We need a small distance piece for the belt shafts of a laser cutter's gantry. It sits on a ground 10 mm shaft between a pulley and a ball bearing, and turns with both. Measured from the pulley's end face, the bearing's inner ring must stand at 4.2 mm. That ring is 13.8 mm in outside diameter; the shield and outer ring start right beyond it and stand still, so nothing that turns may touch them. The bearing is pressed on until it meets your part; allow 500 N for that. In service the side load is small. The part has to slide on by hand. The air is dry and smoky. There are fourteen in a gantry, 4,200 a year.

The part only has to keep a distance and stay off the bearing's standing ring, so it is a plain ring, 4.2 mm long.

The outside is 13 mm. That leaves 0.4 mm all round to the edge of the 13.8 mm inner ring, so the spacer bears on that ring alone. The 10.1 mm bore gives 0.05 mm a side on the shaft, enough to slide on by hand and still sit centred.

The end face measures π/4 x (13² - 10.1²) = 53 mm². Under 500 N that is about 9.5 MPa, so aluminium 6061 is ample and steel would gain nothing. At 4,200 a year it is turned, drilled and parted from bar in one chucking, which also brings the two faces out parallel. The length is the one size to watch, since it places the bearing.

CAD program (build123d, mm):

```python
"""Spacer."""

from build123d import *

BELT_W = 20
PULLEY_L = BELT_W + 1
PULLEY_SPIGOT_L = 1.3
BEARING_W = 6
HOUSING_W = 44
SPACER_D, SPACER_BORE, SPACER_L = 13, 10.1, HOUSING_W / 2 - BEARING_W - PULLEY_L / 2 - PULLEY_SPIGOT_L
outer = SPACER_D
inner = SPACER_BORE
length = SPACER_L

with BuildPart() as part:
    with BuildSketch():
        Circle(outer / 2)
        Circle(inner / 2, mode=Mode.SUBTRACT)
    extrude(amount=length)

result = part.part
```
